At each end of a level brace between two drone arms, a fitting has to join the brace's tube to an M4 screw. The screw's axis is the datum: it stands upright, and the fitting lies against the flat underside of a lug that is rounded to 7 mm about it. The brace is a laminate tube, 16 mm outside with a 13 mm bore, that begins 20 mm from the screw; its centre line runs 2.5 mm below the lug's face. Rotor torque loads it with up to 70 N in either direction. Expect vibration and water, and a need for 960 a year.

Because the brace's centre line lies 2.5 mm under the lug, a tongue 5 mm thick and centred on that line seats flat and in line with the tube. The lug takes the load at its face, so an offset of 2.5 mm remains, and 70 N can bend the tongue with 175 N mm. I turn the fitting from 6061-T6 bar, then mill the two flats and drill the 4.2 mm eye.

The tongue is 12 mm wide, enough for an M4 button head of 7.6 mm. Through the eye about 37 mm² remain, so 70 N gives 1.9 MPa. The bending adds up to 6 MPa there; the 8 MPa in all are little beside the alloy's yield of some 275 MPa. The size comes from the screw and from handling.

The round part must clear the lug's edge, 7 mm out, so the flats run to 13 mm. A short cone then leads to a 16 mm collar, flush with the tube, whose shoulder stands at 20 mm. Behind it an 18 mm spigot of 12.9 mm leaves 0.05 mm all round for glue. Its bond area of about 730 mm² sees only 0.1 MPa.

The model, in CadQuery:

```python
"""Brace end."""

import cadquery as cq

GLUE = 0.1                                  # on the diameter of bonded seats
BRACE_D, BRACE_BORE, BRACE_NECK, BRACE_COLLAR, BRACE_SPIGOT, BRACE_TONGUE, BRACE_EYE_D = 16, 13, 15, 5, 18, 5, 4.2
BOTH = (1, -1)


def about_x(profile):
    """Half a section, as (diameter, x)."""
    return cq.Workplane("XY").polyline([(x, d / 2) for d, x in profile]).close()


BRACE_SHOULDER = BRACE_NECK + BRACE_COLLAR
BRACE_END = [(10, -6), (12, -5), (12, BRACE_NECK - 2), (BRACE_D, BRACE_NECK), (BRACE_D, BRACE_SHOULDER), (BRACE_BORE - GLUE, BRACE_SHOULDER),
             (BRACE_BORE - GLUE, BRACE_SHOULDER + BRACE_SPIGOT - 0.5), (BRACE_BORE - GLUE - 1, BRACE_SHOULDER + BRACE_SPIGOT)]

end = about_x([(0, BRACE_END[0][1]), *BRACE_END, (0, BRACE_END[-1][1])]).revolve(360, (0, 0, 0), (1, 0, 0))

cheeks = (
    cq.Workplane("XZ")
    .pushPoints([(BRACE_NECK - 2 - 30 / 2, s * (BRACE_TONGUE / 2 + 5)) for s in BOTH])
    .rect(30, 10)
    .extrude(10, both=True)
)
eye = cq.Workplane("XY").circle(BRACE_EYE_D / 2).extrude(BRACE_D / 2, both=True)

result = end.cut(cheeks).cut(eye)
```
